The floor of our rack-mount RF generator has to carry about 12 kg, indoors. We need 300 a year. Positions are x/y from the middle of the case's lower rear edge, x right seen from behind; z is up.

Units stand at z 8; cover screws end at z 6.
Side panels: inner faces x ±213.5, M3 fixings z 16.5, y 45, 165, 285, 405.
End walls: inner faces y 1.5 and 448.5, side lips to y 16 and 434.
Partition: threaded M3 underneath, x 49.5, same y.
Fan duct: threaded M3 underneath, 198/30, 198/80; needs a floor from x 59.5 to 208, back to the rear wall.
Threaded underneath: 40 V supply, M4, 100x240 round −22/253; heat sink, M4, 138x260 round 135/255; 24 V supply, M3, −183/317.5, −183/372.5.
Feet with M4 holes: breaker bracket, 89x18 round −132/77; filter, −161/150, −95/210; contactor, −149/295, −95/335.
Fuse board: 80x26 round −5/78, 6.5 mm up.
Earth screw: M4, −183/225.

Everything heavy stands on this sheet, and it hangs from the two side panels. It is 1.5 mm steel, punched, folded and zinc-plated, which needs no dedicated tools at 300 a year.

- **Height.** With its top at z 8 the underside is at 6.5, so the cover's screws end 0.5 mm below it.
- **Sides.** Both long edges turn up 16 mm against the side panels. Eight drawn collars take M3 screws, at 12 × 9.81 / 8 = 15 N each.
- **Ends.** The front edge and the left part of the rear edge turn up 10 mm, which stiffens the sheet. These rims stand 4 mm clear of the end walls' lips.
- **Duct floor.** From x 58 to 210.5 the sheet runs on flat to y 2, 0.5 mm from the rear wall, and closes the duct from below.
- **Fixings.** Units with their own threads get clearance holes. Units on feet get 5.4 mm holes for pressed-in M4 nuts, so they are screwed down from above with nobody holding a nut.

CAD program (FreeCAD, mm):

```python
"""Chassis."""

import FreeCAD as App
import Part
from FreeCAD import Vector
from math import sqrt

RIGHT, FRONT, UP = Vector(1, 0, 0), Vector(0, 1, 0), Vector(0, 0, 1)
LEFT, REAR = Vector(-1, 0, 0), Vector(0, -1, 0)


def corners(place, dx, dy):
    return [place + Vector(i * dx / 2, j * dy / 2, 0) for i in (-1, 1) for j in (-1, 1)]


def pair(place, dx, dy):
    return [place + Vector(i * dx / 2, i * dy / 2, 0) for i in (-1, 1)]


T = 1.5
BEND, LIP, INSET = 2 * T, 16, 10  # from a corner to the end of its bend, its flange and its screws
COLLAR = 1.3  # a collar gives 2.8 of M3 thread, more than a nut: the screw breaks first
CLEAR = {3: 3.4, 4: 4.5}
STANDOFF_D = 4.2
BOARD_RIM = 5
CLINCH_D = 5.4
WIDTH = 430
DEPTH = 450
INNER_X = WIDTH / 2 - T
FLOOR_Z, FLOOR_L, FLOOR_RIM = 8, 410, 10
WALL_X = 58
DUCT_GAP, DUCT_SCREW_YS = 0.5, (30, 80)
BREAKER_X = -132
BREAKER_D = 58
BRACKET_W = 72
BRACKET_L = 35
CHEEK_Y = BREAKER_D + (BRACKET_L + BEND) / 2
SUPPLY_HOLES = (100, 240)
AUX_HOLES = (0, 55)
FILTER_HOLES = (66, 60)
CONTACTOR_HOLES = (54, 40)
SINK_W = 146
SINK_L = 310
SINK_WALL = 8
SINK_FOOT_PITCH = 260
FUSE_SIZE = (36, 90)
# Places on the underside of the floor
SUPPLY, AUX, FILTER, CONTACTOR = (
    Vector(x, y, FLOOR_Z - T) for x, y in ((-22, 253), (-183, 345), (-128, 180), (-122, 315)))
FUSES = Vector(-5, 78, FLOOR_Z - T)
SINK = Vector(135, 255, FLOOR_Z - T)
DUCT_RIGHT, DUCT_FRONT = SINK.x + SINK_W / 2, SINK.y - SINK_L / 2 - DUCT_GAP

FLOOR_SPOTS = [(y, FLOOR_Z - T + INSET) for y in (45, 165, 285, 405)]
WALL_FOOT_SCREWS = [Vector(WALL_X + T - INSET, y, FLOOR_Z - T) for y, _ in FLOOR_SPOTS]
DUCT_SCREWS = [Vector(DUCT_RIGHT - INSET, y, FLOOR_Z - T) for y in DUCT_SCREW_YS]
BRACKET_SCREWS = corners(Vector(BREAKER_X, CHEEK_Y, FLOOR_Z - T), BRACKET_W + 2 * (INSET - T), 18)
AUX_EARTH = AUX + Vector(0, -120, 0)
SUPPLY_SCREWS = corners(SUPPLY, *SUPPLY_HOLES)
AUX_SCREWS = pair(AUX, *AUX_HOLES)
FOOT_SCREWS = BRACKET_SCREWS + pair(FILTER, *FILTER_HOLES) + pair(CONTACTOR, *CONTACTOR_HOLES)
SINK_SCREWS = corners(SINK, SINK_W - SINK_WALL, SINK_FOOT_PITCH)
# The fuse board lies with its long side along x
FLOOR_STANDOFFS = corners(FUSES, FUSE_SIZE[1] - 2 * BOARD_RIM, FUSE_SIZE[0] - 2 * BOARD_RIM)
CLINCH_NUTS = FOOT_SCREWS + [AUX_EARTH]


def flange(corner, web, way, length, leg=LIP, t=T):
    """A right-angle bend and its leg. From the middle of the outer corner the sheet lies along web, the leg along way."""
    axis = web.cross(way)
    start = corner - axis * (length / 2)

    def at(u, v):
        return start + web * u + way * v

    outer, inner = 2 * t - 2 * t * sqrt(0.5), 2 * t - t * sqrt(0.5)  # middles of the arcs
    section = Part.Wire([
        Part.Arc(at(2 * t, 0), at(outer, outer), at(0, 2 * t)).toShape(),
        Part.makeLine(at(0, 2 * t), at(0, leg)),
        Part.makeLine(at(0, leg), at(t, leg)),
        Part.makeLine(at(t, leg), at(t, 2 * t)),
        Part.Arc(at(t, 2 * t), at(inner, inner), at(2 * t, t)).toShape(),
        Part.makeLine(at(2 * t, t), at(2 * t, 0)),
    ])
    return Part.Face(section).extrude(axis * length)


def holes(places, d):
    return [Part.makeCylinder(d / 2, T, place, UP) for place in places]


rear, rim = (DEPTH - FLOOR_L) / 2, INNER_X - 1.5 * BEND
floor = Part.makeBox(2 * (INNER_X - BEND), FLOOR_L - 2 * BEND, T,
                     Vector(BEND - INNER_X, rear + BEND, FLOOR_Z - T))
sheet = [Part.makeBox(INNER_X - BEND - WALL_X, DUCT_FRONT, T,
                      Vector(WALL_X, T + DUCT_GAP, FLOOR_Z - T))]  # floor of the fan duct
for k in (-1, 1):
    sheet.append(flange(Vector(k * INNER_X, DEPTH / 2, FLOOR_Z - T), LEFT * k, UP, FLOOR_L - 3 * BEND))
sheet.append(flange(Vector(0, DEPTH - rear, FLOOR_Z - T), REAR, UP, 2 * rim, FLOOR_RIM))
sheet.append(flange(Vector((WALL_X - INSET - rim) / 2, rear, FLOOR_Z - T), FRONT, UP,
                    WALL_X - INSET + rim, FLOOR_RIM))

cuts = holes(WALL_FOOT_SCREWS + AUX_SCREWS + DUCT_SCREWS, CLEAR[3])
cuts += holes(SUPPLY_SCREWS + SINK_SCREWS, CLEAR[4])
cuts += holes(FLOOR_STANDOFFS, STANDOFF_D)
cuts += holes(CLINCH_NUTS, CLINCH_D)

# Drawn collars, tapped M3, for the screws through the sides
for k in (-1, 1):
    for y, z in FLOOR_SPOTS:
        sheet.append(Part.makeCylinder((3 + T) / 2, COLLAR, Vector(k * (INNER_X - T), y, z), LEFT * k))
        cuts.append(Part.makeCylinder(3 / 2, T + COLLAR, Vector(k * INNER_X, y, z), LEFT * k))

chassis = floor.multiFuse(sheet).removeSplitter()
chassis = chassis.cut(cuts).removeSplitter()

result = chassis
Part.show(result)
```
